The upper sensors in a spraying drone's nose stand on one carrier, fixed to a crossbeam behind them. They must stay still while eight rotors shake the frame. Datum: the row of screws on the beam's top.

- Beam: 44 mm wide, top tilted 7.5° up toward the nose; four M5 screws at ±72 and ±112 mm.
- Units sit level, 6 mm above the datum. Radar, 0.56 kg, foot 80 mm across: 108 mm ahead, four M4 on a 44 mm square. Radio, 56 mm wide: 92 mm ahead, 94 mm right, two M4 70 mm apart fore and aft. Flight controller, 60 mm wide, on dampers: 92 mm ahead, 94 mm left, four M3 studs 6 mm long, 92 mm apart fore and aft and 44 mm across. Stereo camera: 170 mm ahead, in the middle, two M4 at ±20 mm. Lamps: 181 mm ahead, screws at ±100 and ±120 mm.
- Nose cover: four M4 screws from the front, 12 mm up, at ±182 mm 68 mm ahead and ±156 mm 172 mm ahead.
- 30,000 a year.

About a kilogram hangs ahead of one row of screws. Strength is easy; shaking is the problem, so I design for stiffness. A bent 2 mm sheet, 260 mm wide, has a second moment of only 260 × 2³ / 12 = 173 mm⁴.

A die casting in A380 can keep the 2 mm deck and add ribs where the units leave room. Four run fore and aft at ±43.5 and ±127.5 mm, just outside the radar's foot and outside the radio and flight controller. They rise to 24 mm above the deck's underside near the beam, where the bending is greatest, and fall to 7 mm at the front. Near the beam they alone give over fifty times the plain sheet's second moment. A cross rib ties them together above the beam.

The foot is cast at the beam's slant, so the deck comes out level without shims. Four upright wings, 6 mm thick, grow from the outer ribs and are tapped M4 for the nose cover. Those threads are the only machining.

Self-clinching nuts under the flight controller would need ductile sheet; pressed into brittle A380, they can crack the deck or work loose. So its four holes are cast at 3.4 mm, and plain nuts with thread lock hold the dampers' M3 studs from below: 6 mm of stud less 2 mm of deck leaves 4 mm for a 2.4 mm nut.

The model, in build123d:

```python
"""Upper shelf. A ribbed casting, stiff enough to keep radar, cameras and flight controller still on the crossbeam; four wings take the nose cover's screws.

The origin is in the middle of the deck's underside, where the foot begins: 30 mm ahead of the row of screws on the beam's top, and 4 mm above it. X forward, Y left, Z up.
Entries marked "lower" belong to a second shelf under the beam, and don't shape this part."""

import math
from collections import namedtuple
from build123d import *

FRONT_HINGE = (340, 238, 482)
HINGE_LEAN = 7.5  # the beam's top slants up toward the nose by this angle
CROSS_H = 64
CROSS_X = -20
SHEET_T = 2
SHEET_R = 4
SHELF_BEND_X, SHELF_FLAP = 10, 48
RADAR_X = 424
LAMP_Y = 114
NOSE_RIM_X = 384
NOSE_SIDE_SCREWS = [(488, 156, 523), (NOSE_RIM_X, 182, 523)]  # behind the lamp, and on the rim
MODULE_SCREWS = [(x, y) for x in (-46, 46) for y in (-22, 22)]
DAMPER_HOLE = 3.4  # for a damper's M3 stud, held from below by a plain nut; a self-clinching one could crack the casting
CUT, X, Y, Z = Mode.SUBTRACT, Vector(1, 0, 0), Vector(0, 1, 0), Vector(0, 0, 1)
Hole = namedtuple("Hole", "at along d depth kind", defaults=["drill"])  # kind: drill, ream, tap (through) or blind (tapped)
PITCH = {3: 0.5, 4: 0.7, 5: 0.8, 6: 1, 8: 1.25, 10: 1.5}


def plane(origin=(0, 0, 0), z=Z, x=None):
    z = Vector(z).normalized()
    x = Vector(x) if x is not None else (X if abs(z.X) < 0.9 else Y)
    return Plane(origin, x_dir=x - z * x.dot(z), z_dir=z)


def at(origin=(0, 0, 0), z=Z, x=None):
    return Location(plane(origin, z, x))


def point(place, *p):
    return (place * Pos(*p)).position


def outline(points, radius=0):
    """A polygon with round corners; a third number is that corner's own radius."""
    if sum(a[0] * b[1] - b[0] * a[1] for a, b in zip(points, [*points[1:], points[0]])) < 0:
        points = points[::-1]
    face = Face(Wire.make_polygon([p[:2] for p in points]))
    radii = {p[:2]: p[2] if len(p) > 2 else radius for p in points}
    for r in sorted(set(radii.values()) - {0}):
        face = face.fillet_2d(r, [v for v in face.vertices() if any(q == r and math.dist(p, (v.X, v.Y)) < 1e-5 for p, q in radii.items())])
    return face


def rect(length, width, radius=0, x=0, y=0):
    return outline([(x + a * length / 2, y + b * width / 2) for a, b in ((-1, -1), (1, -1), (1, 1), (-1, 1))], radius)


def disc(d, x=0, y=0):
    return Face(Wire.make_circle(d / 2, Plane((x, y, 0))))


def prism(shape, start, end, draft=0, on=Location()):
    """The shape drawn from one level to another, narrowing by the draft as it goes."""
    solid = Solid.extrude_taper(shape, Z * abs(end - start), draft) if draft else Solid.extrude(shape, Z * abs(end - start))
    return (solid if end > start else solid.mirror(Plane.XY)).moved(on * Pos(0, 0, start))


def spun(profile, on=Location()):
    """A profile of (radius, height) turned about Z."""
    return Solid.revolve(outline(profile).moved(Rot(90, 0, 0)), 360, Axis.Z).moved(on)


def pad(shape, start, end, draft=0, on=Location()):
    add(prism(shape, start, end, draft, on))


def pocket(shape, start, end, draft=0, on=Location()):
    add(prism(shape, start, end, draft, on), mode=CUT)


def turn(profile, on=Location(), mode=Mode.ADD):
    add(spun(profile, on), mode=mode)


def drill(holes):
    """Holes from a table; a blind thread's core hole runs on for three pitches."""
    for h in holes:
        r, core, end = h.d / 2, (h.d - PITCH.get(h.d, 0)) / 2, h.depth + 3 * PITCH.get(h.d, 0)
        tip = [(core, h.depth), (core, end), (0, end + 0.6 * core)] if h.kind == "blind" else [(0, h.depth)]
        turn([(0, -1), (r, -1), (r, h.depth), *tip], at(h.at, h.along), CUT)


FRONT = Pos(FRONT_HINGE[0], 0, FRONT_HINGE[2]) * Rot(0, -HINGE_LEAN, 0)
FLIP = Rot(180, 0, 0)
ACROSS = Rot(90, 0, 0)
FLAP = Pos(0, 0, -SHEET_R) * Rot(0, -HINGE_LEAN, 0) * Pos(0, 0, SHEET_R)
UPPER_SHELF = FRONT * Pos(SHELF_BEND_X, 0, CROSS_H / 2) * FLAP.inverse()
LOWER_SHELF = FRONT * Pos(SHELF_BEND_X, 0, -CROSS_H / 2 - SHEET_T) * FLAP.inverse()
SHELF_SCREWS = {shelf: [(CROSS_X - SHELF_BEND_X, s * y) for y in ys for s in (1, -1)] for shelf, ys in (("upper", (72, 112)), ("lower", (20, 55)))}


def on_shelf(shelf, x, y=0):
    """A place on the upper shelf's top or, turned over, on the lower shelf's underside."""
    return Pos(x, y, UPPER_SHELF.position.Z + SHEET_T) if shelf == "upper" else Pos(x, y, LOWER_SHELF.position.Z) * FLIP


Unit = namedtuple("Unit", "shelf x y screws")
NOSE_UNITS = {"Front radar": [Unit("upper", RADAR_X, 0, [(a, b) for a in (-22, 22) for b in (-22, 22)])],
              "Radio module": [Unit("upper", 408, -94, [(-35, 0), (35, 0)])],
              "Upper stereo camera": [Unit("upper", 486, 0, [(0, -20), (0, 20)])],
              "Left lamp": [Unit("upper", 497, LAMP_Y, [(0, -14), (0, 6)])],
              "Right lamp": [Unit("upper", 497, -LAMP_Y, [(0, -6), (0, 14)])],
              "Lower stereo camera": [Unit("lower", 484, 0, [(0, -16), (0, 16)])],
              "Camera gimbal": [Unit("lower", 432, 0, [(0, -14), (0, 14)])],
              "Rod aerial": [Unit("lower", 410, s * 108, [(0, 0)]) for s in (1, -1)]}
AVIONICS_MODULE = on_shelf("upper", 408, 94) * Rot(0, 0, 180)
SHELF_PLAN = {"upper": [(130, 0), (130, 156)], "lower": [(70, 0), (70, 32), (120, 42), (120, 70), (60, 100), (40, 140)]}  # half width, reach
SHELF_WINDOWS = {"upper": [(22, 40, 8, 128, s * 68) for s in (1, -1)], "lower": [(30, 24, 8, 78, s * 52) for s in (1, -1)]}


def shelf_holes(shelf):
    """Holes for the units' screws and the studs of the module's dampers, in the shelf's own coordinates."""
    own = (UPPER_SHELF if shelf == "upper" else LOWER_SHELF).inverse()
    holes = [(4.5, *tuple(point(own * on_shelf(shelf, u.x, u.y), *s))[:2]) for units in NOSE_UNITS.values() for u in units if u.shelf == shelf for s in u.screws]
    return holes + [(DAMPER_HOLE, *tuple(point(own * AVIONICS_MODULE, *s))[:2]) for s in MODULE_SCREWS if shelf == "upper"]


SHELF_RIBS_Y, SHELF_RIB_T, SHELF_RIB_H, SHELF_RIB_END, SHELF_CROSS_RIB = (43.5, 127.5), 3.6, 24, 140, -14


def shelf_profile(back, front, low, high):
    """The level deck and its slanted foot, seen from the side."""
    slope = math.tan(math.radians(HINGE_LEAN))
    knee = -SHEET_R * math.tan(math.radians(HINGE_LEAN / 2))
    return outline([(back, low + (back - knee) * slope), (knee, low), (front, low), (front, high), (knee, high), (back, high + (back - knee) * slope)])


SHELF_WING_T = 6
SHELF_WING_HOLES = [Hole(point(UPPER_SHELF.inverse(), x, s * y, z), -X, 4, SHELF_WING_T + 1.5, "tap") for x, y, z in NOSE_SIDE_SCREWS for s in (1, -1)]
machined = True

half, reach = SHELF_PLAN["upper"][-1]
rib = outline([(2 - SHELF_FLAP, -5), (0, 1), (SHELF_RIB_END, 1), (SHELF_RIB_END - 1, 7), (10, SHELF_RIB_H), (-20, SHELF_RIB_H), (3 - SHELF_FLAP, 4)])
with BuildPart() as shelf:
    add(prism(shelf_profile(-SHELF_FLAP, reach, 0, SHEET_T), -half, half, on=ACROSS) & prism(rect(reach + SHELF_FLAP, 2 * half, 5, (reach - SHELF_FLAP) / 2), -10, 10))
    for y in (s * y for y in SHELF_RIBS_Y for s in (1, -1)):
        add(prism(rect(4 * reach, SHELF_RIB_T, 0, 0, y), -6, 30, 1.2) & prism(rib, -half, half, on=ACROSS))
    pad(rect(SHELF_RIB_T, 2 * SHELF_RIBS_Y[1], 0, SHELF_CROSS_RIB), -1, SHELF_RIB_H - 2, 1.2)
    for x, y, z in (h.at for h in SHELF_WING_HOLES):
        length = abs(y) + 4.5 - SHELF_RIBS_Y[1]
        pad(rect(SHELF_WING_T, length, 1, x - SHELF_WING_T / 2 + 0.05, math.copysign(SHELF_RIBS_Y[1] + length / 2, y)), 0, z + 4.5, 0.5)
    drill(SHELF_WING_HOLES if machined else [])
    for x, y in SHELF_SCREWS["upper"]:
        pocket(disc(5.9, point(FLAP, x, y, SHEET_T / 2).X, y), -10, SHEET_T)
    for shape in (*[disc(*hole) for hole in shelf_holes("upper")], *[rect(*w) for w in SHELF_WINDOWS["upper"]]):
        pocket(shape, 0, SHEET_T)

result = shelf.part
```
